Each arm of a folding drone has a joint at mid-length. This is the joint's fixed half. Datum: the fold station on the arm's axis; x points outward, y to the pivot, z up.

- Inner tube: 43 mm round with four 40 mm flats, ending at x = -13. M4 threads: top at x = -63 and -27, both sides at -48 and -21.
- Pivot: vertical 6 mm pin at y = 29. A knuckle 42.5 mm high swings 115 degrees on it.
- The swinging half is 40 mm across. A collar with a 50 x 4 thread, and an 8 degree cone from x = 40, must clamp both halves.
- A hook turns on a vertical M4 screw at y = -38, with 39 mm between its pads and a 0.5 mm spring washer.
- Leads pass in a 24 mm rubber bung.
- On two of a drone's six arms, a compass mast with a 6 mm spigot replaces the top screw at x = -63. A 2 mm dowel at x = -57.3 sets its heading. All forks are alike.
- Load: 160 N upward at x = 485.
- Outdoors; 12,000 a year.

Socket, hinge, thread and hook mount in one piece, 12,000 times a year, call for moulding. PA6-GF30 gives the stiffness. The joint carries 160 x 0.485 = 78 N m.

The socket takes 59 mm of tube in 3 mm walls, with 0.1 mm all round for adhesive. It is milled true after moulding. The six screw holes are 6.1 mm, so that shoulder screws can seat on the tube and not squeeze the nylon, which would creep.

Two ribbed lugs reach 28 mm above and below the axis and hold the pin's ends. They leave about 0.35 mm to each side of the knuckle.

On the side away from the pivot, a half-round tongue runs out to x = 49. The swinging half nests in it. It carries half of the thread and half of the cone, so the collar draws both halves together. The frame behind it is cored from the back to avoid thick lumps. Two ears there carry the hook.

CAD program (CadQuery, mm):

```python
"""Fork."""

import math
import cadquery as cq

DRAFT = 1
CLOSE = 4.2  # the close hole of an M4 that works in shear
LEAD_IN = 0.6  # chamfer at the mouth of a seat
ARM_FLATS = 40
ARM_ROUND = 43
ARM_BLEND = 10
BUNG_HOLE = 24
SOCKET_START, SOCKET_END, SOCKET_WALL, SOCKET_PLAY = -72, -11.5, 3, 0.2
SOCKET_CORNER = 2
TOP_SCREWS, SIDE_SCREWS = (-63, -27), (-48, -21)
SHOULDER_HOLE = 6.1
FRAME_HALF, FRAME_H, FRAME_BACK, LUG_GAP, LUG_END, FAN_REACH = 8, 28, -30, 21.5, 36.5, -17
FRAME_POCKETS = ((1.2, 15, 16), (19.5, 25.2, 20), (21.8, 25.2, 29))  # from, to, depth, above and below the middle
POCKET_W, POCKET_CORNER, POCKET_FLOOR_R = 14, 1.6, 22.5
FORK_FILLET, RIB_FILLET = SOCKET_WALL / 3, SOCKET_WALL / 4  # at the roots of socket, lugs and tongue, which meet back to back; at the pockets' floor
LUG_ROOT = 12  # from here outward the socket stands on the bulkhead between the lugs
PIVOT_Y = 29
PIVOT_D = 6
PIVOT_PLAY = 0.03
SLEEVE_D = 40
TONGUE_END = 49
CONE_START, CONE_ANGLE = 40, 8  # the collar's cone wedges tongue and sleeve together
THREAD_D, THREAD_ROOT, THREAD_PITCH, THREAD_START, THREAD_TURNS = 50, 46.4, 4, 12, 4  # trapezoidal, right-handed
THREAD_TOOTH = 1.1
THREAD_ANGLE = 30
THREAD_PLAY = 0.2
HOOK_Y = -38
HOOK_Z = 19.5
HOOK_W = 14
EAR_Z, EAR_ROOT, WAVE_T = 15, (-9, 7.2), 0.5
MAST_DOWEL = 5.7
DOWEL_HOLE = 2.05


def slope(degrees):
    return math.tan(math.radians(degrees))


BULKHEAD = LUG_END * slope(0.6) - FRAME_HALF  # the fork's face behind the sleeve


def arm_section(grow=0):
    """The inner tube's outline, grown all round."""
    return (
        cq.Sketch()
        .circle(ARM_ROUND / 2 + grow)
        .rect(ARM_FLATS + 2 * grow, ARM_FLATS + 2 * grow, mode="i")
        .vertices()
        .fillet(ARM_BLEND + grow)
    )


def arm_prism(start, length, grow, taper=0):
    """The inner tube's outline, extruded along x."""
    return cq.Workplane("YZ", origin=(start, 0, 0)).placeSketch(arm_section(grow)).extrude(length, taper=taper)


def thread_arcs(foot, crest, tip, first, span, turns):
    """Arcs of the collar's helix about x, from radius foot to crest, over span degrees from the angle first (0 is +y); one for each of turns."""
    flank = tip / 2 + (crest - foot) * slope(THREAD_ANGLE / 2)
    path = cq.Wire.makeHelix(THREAD_PITCH, THREAD_PITCH * span / 360, crest)
    arc = (
        cq.Workplane("XZ")
        .polyline([(foot, -flank), (crest, -tip / 2), (crest, tip / 2), (foot, flank)])
        .close()
        .sweep(path, isFrenet=True)
        .val()
    )
    x_dir = (0, math.cos(math.radians(first)), math.sin(math.radians(first)))
    return [
        arc.moved(cq.Location(cq.Plane((THREAD_START + THREAD_PITCH * (n + first / 360), 0, 0), x_dir, (1, 0, 0))))
        for n in turns
    ]


def frame_pockets():
    """The fork's frame is cored from its back down to the tongue's wall."""
    pockets = cq.Workplane("XY")
    for low, high, depth in FRAME_POCKETS:
        outline = cq.Sketch().rect(high - low, POCKET_W).vertices().fillet(POCKET_CORNER)
        pockets = pockets.union(
            cq.Workplane("ZX", origin=((SOCKET_END + FRAME_HALF) / 2, FRAME_BACK, (low + high) / 2))
            .placeSketch(outline)
            .extrude(depth, taper=DRAFT)
        )
    pockets = pockets.cut(cq.Workplane("YZ").circle(POCKET_FLOOR_R).extrude(POCKET_W, both=True))
    return (
        pockets.faces("%CYLINDER")
        .edges()
        .filter(lambda e: e.Center().z < EAR_Z)
        .fillet(RIB_FILLET)
        .mirror("XY", union=True)
    )


def socket_on(face):
    """The outside of the fork's socket, with its fillet onto a face."""
    flange = arm_prism(SOCKET_END - 2, 4, SOCKET_WALL + FORK_FILLET + 0.5).intersect(
        cq.Workplane(face).rect(99, 99).extrude(9)
    )

    def at_root(edge):
        start = edge.startPoint()
        return edge.Center().x > SOCKET_END - 1 and math.hypot(start.y, start.z) < ARM_ROUND / 2 + SOCKET_WALL + 0.1

    return (
        arm_prism(SOCKET_START, SOCKET_END + 1 - SOCKET_START, SOCKET_WALL)
        .union(flange)
        .edges()
        .filter(at_root)
        .fillet(FORK_FILLET)
    )


def on_cone(x):
    """(station, radius) of the locking cone."""
    return (x, THREAD_ROOT / 2 - (x - CONE_START) * slope(CONE_ANGLE))


def fork_moulding():
    """The fixed half of the fold joint: socket, ribbed lugs, two ears for the hook and a half-round tongue."""
    nest, gap = SLEEVE_D / 2 + 0.05, LUG_GAP - 0.2
    plan = (
        cq.Sketch()
        .polygon([
            (SOCKET_END, FRAME_BACK), (FRAME_HALF, FRAME_BACK), (FRAME_HALF, LUG_END), (FAN_REACH, LUG_END),
            (FAN_REACH, 21), (SOCKET_END, 10), (SOCKET_END, FRAME_BACK),
        ])
        .vertices(">Y")
        .fillet(5)
        .reset()
        .vertices("<Y")
        .fillet(2)
        .reset()
    )
    fork = cq.Workplane("XY").placeSketch(plan).extrude(FRAME_H, taper=DRAFT)

    # pockets between the lug's ribs
    fan = (
        cq.Workplane("XY", origin=(0, 0, FRAME_H))
        .polyline([
            (SOCKET_END + 2.6, 2), (FRAME_HALF - 2.6, 2), (FRAME_HALF - 2.6, LUG_END - 2.6),
            (FAN_REACH + 2.6, LUG_END - 2.6), (FAN_REACH + 2.6, 22), (SOCKET_END + 2.6, 11),
        ])
        .close()
        .extrude(-3)
        .cut(cq.Workplane("XY", origin=(0, PIVOT_Y, 0)).circle(5.6).extrude(FRAME_H + 1))
    )
    for angle, rib in ((0, 6), (90, 11.2), (180, 2), (215, 2), (255, 2)):
        fan = fan.cut(
            cq.Workplane("XY", origin=(0, PIVOT_Y, 0))
            .transformed(rotate=(0, 0, angle))
            .box(40, rib, FRAME_H + 1, centered=(False, True, False))
        )
    fork = fork.cut(fan).mirror("XY", union=True)

    # the room between the lugs, on both sides of the bulkhead; it widens outward
    depth = LUG_END + 1
    widening = depth * slope(0.6)
    room = (
        cq.Sketch()
        .rect(40 + 2 * widening, 2 * (gap + widening))
        .vertices()
        .fillet(FORK_FILLET + widening)
    )
    for middle in (BULKHEAD + 20, SOCKET_END - 0.6 - 20):
        fork = fork.cut(cq.Workplane("XZ", origin=(middle, depth, 0)).placeSketch(room).extrude(depth, taper=0.6))
    # lead-in for the knuckle
    fork = fork.cut(
        cq.Workplane("XZ", origin=(0, depth, 0))
        .polyline([
            (FRAME_HALF - 2, gap - 1), (FRAME_HALF - 2, 1 - gap), (FRAME_HALF + 1, -gap - 2), (FRAME_HALF + 1, gap + 2),
        ])
        .close()
        .offset2D(widening, "intersection")
        .extrude(depth, taper=0.6)
    )

    # the socket, on the frame's two drafted faces and on the bulkhead
    on_frame = (
        socket_on(cq.Plane((SOCKET_END, 0, 0), (0, 1, 0), (1, 0, -slope(DRAFT))))
        .intersect(cq.Workplane("XY", origin=(SOCKET_START - 1, LUG_ROOT - 60, 0)).box(70, 60, 60, centered=False))
        .mirror("XY", union=True)
    )
    on_bulkhead = socket_on(cq.Plane((SOCKET_END - 0.6, 0, 0), (0, 0, 1), (1, -slope(0.6), 0))).intersect(
        cq.Workplane("XY", origin=(SOCKET_START - 1, LUG_ROOT, -30)).box(70, 60, 60, centered=False)
    )
    fork = fork.union(on_frame.union(on_bulkhead))

    # tongue, with half of the collar's thread
    root = THREAD_ROOT / 2
    fork = fork.union(
        cq.Workplane("YZ", origin=(SOCKET_END + 1, 0, 0))
        .moveTo(0, root)
        .threePointArc((-root, 0), (0, -root))
        .close()
        .extrude(TONGUE_END - SOCKET_END - 1)
    )
    fork = (
        fork.edges()
        .filter(lambda e: e.geomType() == "ELLIPSE" and e.Center().x > 0 and e.Center().y < 0)
        .fillet(FORK_FILLET)
    )
    fork = fork.cut(frame_pockets())
    for arc in thread_arcs(root - 0.5, THREAD_D / 2 - THREAD_PLAY, THREAD_TOOTH, 100, 160, range(THREAD_TURNS)):
        fork = fork.union(cq.Workplane(obj=arc))
    fork = fork.cut(
        cq.Workplane("XY")
        .moveTo(BULKHEAD, 0)
        .lineTo(BULKHEAD, nest - FORK_FILLET)
        .tangentArcPoint((FORK_FILLET, FORK_FILLET), relative=True)
        .lineTo(TONGUE_END - LEAD_IN, nest)
        .lineTo(TONGUE_END, nest + LEAD_IN)
        .lineTo(*on_cone(TONGUE_END))
        .lineTo(*on_cone(CONE_START - 4))
        .lineTo(TONGUE_END + 1, THREAD_D / 2)
        .lineTo(TONGUE_END + 1, 0)
        .close()
        .revolve(360, (0, 0, 0), (1, 0, 0))
    )

    # ears for the hook, with room for the wave washer under the lower one
    ear_end = FRAME_BACK - HOOK_Y + 1
    for low, high in ((EAR_Z, HOOK_Z), (WAVE_T - HOOK_Z, -EAR_Z)):
        fork = fork.union(
            cq.Workplane("XY", origin=(0, HOOK_Y, low))
            .moveTo(HOOK_W / 2, 0)
            .lineTo(EAR_ROOT[1], ear_end)
            .lineTo(EAR_ROOT[0], ear_end)
            .lineTo(-HOOK_W / 2, 0)
            .threePointArc((0, -HOOK_W / 2), (HOOK_W / 2, 0))
            .close()
            .extrude(high - low)
        )

    # a low blind boss between the top screws; nothing is fixed to it
    boss = cq.Solid.makeCone(7, 6.5, 1.5, cq.Vector(sum(TOP_SCREWS) / 2, 0, ARM_FLATS / 2 + SOCKET_WALL))
    fork = fork.union(cq.Workplane(obj=boss))

    # the room for the inner tube, its mouth and the way for the cable
    bore = (
        arm_prism(SOCKET_START, SOCKET_END - SOCKET_START, SOCKET_PLAY / 2)
        .faces(">X")
        .edges()
        .fillet(SOCKET_CORNER)
    )
    cable_way = cq.Solid.makeCone(
        BUNG_HOLE / 2 + 0.2, BUNG_HOLE / 2 - 0.2, 1 - SOCKET_END, cq.Vector(SOCKET_END - 1, 0, 0), cq.Vector(1, 0, 0)
    )
    return (
        fork.cut(bore)
        .cut(arm_prism(SOCKET_START, 1, SOCKET_PLAY / 2 + LEAD_IN, taper=45))
        .cut(cq.Workplane(obj=cable_way))
    )


fork = (
    fork_moulding()
    .cut(cq.Workplane("XY", origin=(0, PIVOT_Y, 0)).circle((PIVOT_D + PIVOT_PLAY) / 2).extrude(1.5 * FRAME_H, both=True))
    .cut(cq.Workplane("XY", origin=(0, HOOK_Y, 0)).circle(CLOSE / 2).extrude(FRAME_H, both=True))
    .cut(cq.Workplane("XY").pushPoints([(x, 0) for x in TOP_SCREWS]).circle(SHOULDER_HOLE / 2).extrude(FRAME_H))
    .cut(cq.Workplane("XY", origin=(TOP_SCREWS[0] + MAST_DOWEL, 0, 0)).circle(DOWEL_HOLE / 2).extrude(FRAME_H))
    .cut(
        cq.Workplane("XZ")
        .pushPoints([(x, 0) for x in SIDE_SCREWS])
        .circle(SHOULDER_HOLE / 2)
        .extrude(ARM_FLATS / 2 + SOCKET_WALL, both=True)
    )
)

result = fork
```
